- Ends the travel of a robot's main joints if the controller fails.
- Seat: a 20 mm hole in cast iron; the pin's foot lies 38 mm below its mouth. On two of the three, a cover forms the top 10 mm, bored 20.1 mm.
- A plastic sleeve, 19.5 mm bore and 16 mm long, pads the free end.
- A cast lug strikes the pad from either side, over the top 8 mm at least. Its force acts up to 24 mm above the mouth, and the lug reaches no lower than 14 mm.
- With the drive pushing at its peak, 5.8 kN: no lasting bend.
- In a runaway at full speed: the pin must give way without snapping, and spare the casting. It is then replaced.
- Three to a robot, 3,600 a year.

Two demands pull apart: stay straight at 5.8 kN, yet yield before the iron breaks. A hardened dowel would meet the first and might snap at the second. I use soft S355, turned, and leave out any heat treatment.

The cover's wider hole gives no support at first, so at 20 mm in diameter the drive's peak gives 5.8 kN × 34 mm / 785 mm³ = 251 MPa, about seven tenths of the yield stress. The section is fully plastic at about 460 N m. Once the pin leans on the mouth's edge, it folds at roughly 20 kN and takes up energy as it goes.

It is 66 mm long: 38 mm in the casting and 28 mm free, which gives the lug its 8 mm and the pad its full length. The diameter is 20.03 mm, so it presses into its hole and needs no screw or head. Both ends have a 1 mm chamfer, and either may go in first.

CAD program (CadQuery, mm):

```python
"""Stop pin. Its foot stands on z = 0, and the mouth of its hole is at z = 38."""

import cadquery as cq

PRESS = 0.03

STOP_D = 20
STOP_LONG = 66

result = (
    cq.Workplane("XY")
    .circle((STOP_D + PRESS) / 2)
    .extrude(STOP_LONG)
    .faces("<Z or >Z")
    .edges()
    .chamfer(1)
)
```
